**Background:** A transformer's bottom yoke lies between two steel clamps, whose only studs are 1,150 mm apart, beyond the yoke's ends. A band through each core window has to draw the clamps together in between.

**Requirements** (mm; x from the centre limb, y from the core's mid-plane, z from the yoke's mid-height)

- Pass round the clamps' outer edges at y = ±171.5, from z = −110.5 to 67.3, and over the yoke's crest at y = ±23, z = 107.5.
- Stay between the limb's edge at x = 107.5 and a support block at x = 169.2.
- Stay under the coil's end ring at z = 110.5.
- The loop encloses the core's flux, which induces 12.8 V in any closed turn.
- Fit with limbs and clamps already standing; the core is oven-dried later.
- Serve in mineral oil up to 100 °C.
- Make 600 a year, two for each transformer.

A steel strap here would be a shorted turn with 12.8 V driving it, so the band is glass tape in resin. It is wound in place under tension, because a closed loop cannot be slipped over a yoke whose limbs are standing. The oven that dries the core also cures the resin, so no separate heating is needed.

The window leaves 61.7 mm between limb and support block. The band is 50 mm wide and centred on x = 140, which keeps it 7.5 mm from the limb and 4.2 mm from the block.

Only 3 mm lies between the yoke's crest and the end ring. A build of 1.5 mm takes half of that, so the coil's pressure never lands on the tape. Each run then has 50 × 1.5 = 75 mm² of section.

From the crest the tape slopes 40 mm down to each clamp's upper edge, runs down the clamp's open side and returns straight underneath.

CAD program (FreeCAD, mm):

```python
"""Lower yoke band. Through the window, it draws the clamps together between their studs, where steel would make a shorted turn.

It is drawn lying down: the program's X, Y and Z are the brief's y, z and x, and Z counts from the middle of the band's width, at x = 140."""

import FreeCAD as App
import Part
from FreeCAD import Vector

SQUEEZE = 0.8  # flat rubber is drawn at its free thickness and sits at this share of it
SKID_H = 76.2
PAN_T = 6.35
FLOOR = SKID_H + PAN_T
STEPS = [(215, 46), (205, 79), (190, 110), (175, 133), (155, 156), (130, 177), (100, 196), (65, 210)]  # strip width, stack depth
YOKE_H, CORE_Y = STEPS[0][0], STEPS[-1][1] / 2
FOOT_T = 19.05
SOLE_T = 12
FOOT_Z = FLOOR + SOLE_T * SQUEEZE
FOOT_TOP = FOOT_Z + FOOT_T
BOARD = 3  # pressboard between core and frame, and between the phases
LOW_YOKE_Z = FOOT_TOP + BOARD + YOKE_H / 2
CLAMP_W = 63.5
LOW_CLAMP_H = 177.8
CLAMP_Y = CORE_Y + BOARD
BAND_W = 50
BAND_T = 1.5


def band(corners, width=BAND_W):
    """Resin-glass tape round the corners and their mirror images."""
    points = [Vector(y, z, 0) for y, z in [*corners, *[(-y, z) for y, z in reversed(corners)]]]
    inside = Part.Face(Part.makePolygon(points + points[:1]))
    outside = inside.makeOffset2D(BAND_T)
    along = Vector(0, 0, width)
    tape = outside.extrude(along).cut(inside.extrude(along))
    return tape.translated(Vector(0, 0, -width / 2))


toe, foot = CLAMP_Y + CLAMP_W, FOOT_TOP - LOW_YOKE_Z

result = band([(toe, foot), (toe, foot + LOW_CLAMP_H), (STEPS[0][1] / 2, YOKE_H / 2)])
Part.show(result)
```
